Two drawers, one above the other, run on bought ball-bearing slides. The case's sides stand 84 mm outside the drawer opening, so something must hold the slides flush with the opening's edge. Design that piece; one serves each side.

Heights count from the top face of the case's bottom board, depths from the rear face of the front frame. The top board's underside is at 266 mm. Both boards are 18 mm plywood and may be grooved up to 6 mm deep. The back panel begins at 427 mm. Slide centrelines lie at 62 and 204 mm. Each slide has screw holes at 37, 197 and 357 mm, for 4 x 16 screws through 1.2 mm of steel.

A full drawer weighs 200 N, and when it is open its centre hangs 200 mm in front of the datum. Half of that comes to each side. We build 200 cabinets a year, so 400 pieces.

One upright board can hold both slides, so I use 18 mm plywood, 427 deep and 278 high. It fills the depth between frame and back, and enters the top and bottom boards by 6 mm each. The grooves fix its position and carry the load without brackets.

An open drawer puts 100 N on each slide, 237 mm in front of the first screw. Leaving out the middle screw, the rear one holds down 100 x 237 / 320 = 74 N and the front one carries 174 N, in shear.

Six 2.8 mm pilot holes, drilled on the router, place the slides without measuring. They are 16 mm deep, so none breaks through. The slide heights are symmetrical about the board's middle, so the same piece turned over serves the other side.

The part in FreeCAD (millimetres):

```python
"""Slide bearer, as it stands on the right, with the slides on its face at x = 0.
z = 0 is the underside of the bottom board, 18 below the brief's datum for heights.
y = 0 is the rear face of the back panel; the brief's datum for depths, the front frame's rear face, is at y = -433.
"""

import FreeCAD as App
import Part
from FreeCAD import Vector

PANEL_T, BACK_T, FRAME_T = 18, 6, 22  # plywood panels and backs, beech frames
HOUSING = 6
SLIDE_SCREW = (4, 16)  # wood screw
BASE_D, BASE_H = 455, 302
RAIL_H = 18
RAIL_ZS = (RAIL_H / 2, BASE_H / 2, BASE_H - RAIL_H / 2)
DRAWER_ZS = [(a + b) / 2 for a, b in zip(RAIL_ZS, RAIL_ZS[1:])]
SLIDE_T = 1.2
SLIDE_CX = (37, 197, 357)

depth, edge = BASE_D - FRAME_T, PANEL_T - HOUSING
d, length = SLIDE_SCREW

bearer = Part.makeBox(PANEL_T, depth - BACK_T, BASE_H - 2 * edge, Vector(0, -depth, edge))
pilots = [
    Part.makeCylinder(0.7 * d / 2, round(length - SLIDE_T + 1), Vector(0, y - depth, z), Vector(1, 0, 0))
    for y in SLIDE_CX
    for z in DRAWER_ZS
]

result = bearer.cut(pilots)
Part.show(result)
```
